A plastic pump impeller, 50 mm long, spins at 3,440 rpm on a fixed 6.4 mm spindle and needs a stationary thrust face at each end. The two seats for these faces are 56 mm apart, and the impeller should keep 0.5 to 1.5 mm of end float. Each end of the spindle has a flat 2.4 mm off its axis. The rear seat is a plastic collar with a 12.6 mm bore, 1.8 mm deep; the front seat is a flat hub 13.8 mm across with a 10.5 mm opening. Thrust reaches an estimated 40 N, in fresh or gritty salt water up to 45 °C that also lubricates. One part should serve both ends, at 8,000 pieces a year.

The washer must stay smooth in salt water with grit, so I use alumina, pressed, fired and ground. Steel would rust or score.

Thickness follows from the float. Two washers of 2.5 mm leave 56 − 50 − 5 = 1 mm, the middle of the range.

The outside is 12.7 mm. It presses into the 12.6 mm plastic collar at the rear, and at the front it covers the 10.5 mm opening with about 1 mm of seat all round. The impeller's grooved end bears on about 75 mm², so 40 N gives roughly 0.5 MPa, a light load for a wet plastic face.

The hole is 6.6 mm with a flat 2.5 mm off the axis. It slips over the spindle's end, and the flat keeps the washer from turning with the impeller and grinding into its plastic seat. Both faces are alike, so it cannot be fitted the wrong way up.

CAD program (OpenSCAD, mm):

```openscad
// Thrust washer.

$fn = 96;

SPINDLE_D = 6.4;
SPINDLE_FLAT = 2.4;
WASHER_D = 12.7;
WASHER_T = 2.5;

// The section of the spindle's ends, with play.
module flatted(play) {
    difference() {
        circle(d = SPINDLE_D + play);
        translate([-SPINDLE_D / 2, SPINDLE_FLAT + play / 2])
            square(SPINDLE_D);
    }
}

module washer() {
    linear_extrude(WASHER_T)
        difference() {
            circle(d = WASHER_D);
            flatted(0.2);
        }
}

washer();
```
